This plate ties two tooling blocks together and fixes them to a 20 mm tabletop. Positions (x, y) in mm are from the left front corner of the left block; x runs right, y to the rear.

- Left block: x 0 to 48.5, y 0 to 265. M6 threads at (15, 35) and (15, 213); 6 mm dowels at (15, 65) and (15, 250).
- Right block: x 49 to 187, y 8 to 265. M6 threads at (55, 35), (55, 205), (157, 35) and (157, 205); dowels at (157, 65) and (139, 250).
- The dowels are fixed in the blocks and stand 12 mm out. Their spacing may scatter slightly.
- Tabletop: 9 mm holes at x 15 and 172, y 95 and 179, reached from below.
- A sensor lead passes at (113, 191).
- Either block may be pushed inward by 483 N, 35 mm above the plate.
- The underside must lie flat on the table. Ten a year.

A 187 x 265 x 15 mm plate of 6061-T6 covers both blocks. It is milled, with no tooling to wait for, and anodised.

The six M6 screws go in from below. Their heads sit in 6.5 mm counterbores, so the underside stays flat, and 8.5 mm of plate is left under each head. The tabletop's screws find four M8 threads through the full 15 mm.

For each block, one dowel enters a reamed 6 mm hole. The other enters a slot 6.02 mm wide and 8 mm long that points at the first. The slot fixes the angle and lets the spacing scatter. Holes and slots are made in one set-up. The dowels come from above, and with a lead-in on the underside only they would meet a sharp edge at the two reamed holes. So these have a 0.5 mm chamfer at both mouths, as the slots do.

The 483 N push tips the left block about its inner edge. The two screws, 33.5 mm from that edge, carry 483 x 35/33.5/2 = 252 N each, which is little for M6. A 10 mm hole passes the sensor lead.

The model, in OpenSCAD:

```openscad
// Base plate. The brief's datum, the left block's left front corner, is at x = -84, y = -195 here; the underside is at z = 0.

$fn = 96;
eps = 0.01;

CLEARANCE = 6.6;  // M6, ISO 273 medium
COUNTERBORE = 11;  // M6, DIN 974-1
COUNTERBORE_DEEP = 6.5;
LEAD_IN = 0.5;  // chamfer at the mouth of every reamed or bored seat
DOWEL_D = 6;
// on the loose side, the second dowel of each pair stands in a slot that is so much longer and wider than it
DOWEL_SLOT_RUN = 2;
DOWEL_SLOT_PLAY = 0.02;

BASE_X = [-84, 103];
BASE_Y = [-195, 70];
BASE_PLATE_T = 15;
BLOCK_SCREWS = [for (x = [-29, 73], y = [-160, 10]) [x, y]];
BLOCK_DOWELS = [[73, -130], [55, 55]];
SIDE_BLOCK_SCREWS = [[-69, -160], [-69, 18]];
SIDE_BLOCK_DOWELS = [[-69, -130], [-69, 55]];
BASE_BOLTS = [for (x = [-69, 88], y = [-100, -16]) [x, y]];
BASE_BOLT_D = 8;  // threads are plain, at the major diameter
NEST_MID = 29;
PART_SENSOR = [NEST_MID, -4];  // where the sensor's lead passes
PART_SENSOR_D = 10;

module at(points) {
    for (p = points) translate(p) children();
}

// A cylinder that opens on the underside.
module disc(d, deep) {
    translate([0, 0, -eps]) cylinder(h = deep + eps, d = d);
}

module through_hole(d) {
    disc(d, BASE_PLATE_T + eps);
}

// A 90 degree cone, d across at z = 0.
module countersink(d) {
    translate([0, 0, -eps]) cylinder(h = d / 2 + eps, r1 = d / 2 + eps, r2 = 0);
}

// Draws its child out along x.
module stretch(run) {
    hull()
        for (x = [-run / 2, run / 2]) translate([x, 0, 0]) children();
}

// A through seat with a lead-in at each mouth; run is the distance between its end centres.
module dowel_seat(d, run = 0) {
    stretch(run) through_hole(d);
    stretch(run) countersink(d + 2 * LEAD_IN);
    translate([0, 0, BASE_PLATE_T]) mirror([0, 0, 1])
        stretch(run) countersink(d + 2 * LEAD_IN);
}

// Takes the second dowel of a pair and points at the first, so that it sets the angle and leaves their distance free.
module dowel_slot(pair) {
    way = pair[1] - pair[0];
    translate(pair[1]) rotate([0, 0, atan2(way.y, way.x)])
        dowel_seat(DOWEL_D + DOWEL_SLOT_PLAY, DOWEL_SLOT_RUN - DOWEL_SLOT_PLAY);
}

difference() {
    translate([BASE_X[0], BASE_Y[0], 0])
        cube([BASE_X[1] - BASE_X[0], BASE_Y[1] - BASE_Y[0], BASE_PLATE_T]);

    at(concat(BLOCK_SCREWS, SIDE_BLOCK_SCREWS)) {
        through_hole(CLEARANCE);
        disc(COUNTERBORE, COUNTERBORE_DEEP);
    }
    // the dowels come from above, so their reamed holes have a lead-in there too
    at([BLOCK_DOWELS[0], SIDE_BLOCK_DOWELS[0]]) dowel_seat(DOWEL_D);
    at(BASE_BOLTS) through_hole(BASE_BOLT_D);
    at([PART_SENSOR]) through_hole(PART_SENSOR_D);

    for (pair = [BLOCK_DOWELS, SIDE_BLOCK_DOWELS]) dowel_slot(pair);
}
```
